Sealant flows from a cartridge's spout into a dispensing valve through this connector, at up to 1.8 bar. With the valve's top face as datum, the valve has a G1/4 port 8.5 mm deep, sealed by a copper ring 1.5 mm thick and 17 mm across, while the spout, threaded M15 x 1.5, ends 15 mm above that face and seals on a rubber washer of 8 x 15 x 3 mm that should be squeezed by 0.5 mm. The cartridge holder's underside is 25 mm above the face, the user changes cartridges by hand and cleans out cured paste, and 300 connectors a year are needed.

Nearly every surface is round about one axis, so the part is turned from bar. Brass C360 cuts clean threads and doesn't rust, though silicones that give off acetic acid as they cure attack it.

The lower end is a G1/4 nose that reaches 8 mm into the valve, with an undercut so that the shoulder sits flat on the copper ring. The body is 23 mm across and 23.5 mm long and ends level with the holder's underside. That leaves 4 mm of wall round the M15 thread.

The thread's floor lies 12.5 mm above the valve. The spout's end at 15 mm leaves 2.5 mm for the 3 mm washer, which is the squeeze asked for.

The paste's passage is broached to a 6 mm hexagon, so a key from above tightens the part, and the way stays straight for cleaning.

The part in FreeCAD (millimetres):

```python
"""Adaptor. G1/4 into the valve, on a copper ring; M15 x 1.5 for the cartridge's spout, which seals on a rubber washer in the thread's relief. z points up, and the valve's top face lies at z = 6."""

import math

import FreeCAD as App
import Part
from FreeCAD import Vector

G14 = (13.16, 1.337)
HOLDER_Z = (31, 229)
SEAT_H = 5
SPOUT_L = 15
SEAL_T = 1.5
ADAPTOR_KEY = 6
SPOUT_SEAL, SPOUT_SQUEEZE = (8, 15, 3), 0.5
CARTRIDGE_Z = HOLDER_Z[0] + SEAT_H
SPOUT_FLOOR = CARTRIDGE_Z - SPOUT_L - SPOUT_SEAL[2] + SPOUT_SQUEEZE
VALVE_Z = -9
VALVE_S = 30


def turned(profile):
    """Revolves corners (radius, z) about z."""
    points = [Vector(r, 0, z) for r, z in profile]
    face = Part.Face(Part.makePolygon(points + points[:1]))
    return Part.makeSolid(face.revolve(Vector(0, 0, 0), Vector(0, 0, 1), 360))


def hexagon(flats, zs):
    radius = flats / 2 / math.cos(math.pi / 6)
    points = [Vector(radius * math.cos(i * math.pi / 3), radius * math.sin(i * math.pi / 3), zs[0]) for i in range(6)]
    face = Part.Face(Part.makePolygon(points + points[:1]))
    return face.extrude(Vector(0, 0, zs[1] - zs[0]))


def adaptor_profile():
    low, high, nose = VALVE_Z + VALVE_S / 2 + SEAL_T, HOLDER_Z[0], G14[0] / 2
    return [(0, low - 9.5), (nose - 0.9, low - 9.5), (nose, low - 8.6), (nose, low - 2.2), (nose - 1, low - 2.2), (nose - 1, low), (11.2, low), (11.5, low + 0.3), (11.5, high - 0.3), (11.2, high),
            (7.5, high), (7.5, SPOUT_FLOOR), (0, SPOUT_FLOOR)]


adaptor = turned(adaptor_profile())
adaptor = adaptor.cut(hexagon(ADAPTOR_KEY, (VALVE_Z, HOLDER_Z[0])))  # for a hexagon key

result = adaptor
Part.show(result)
```
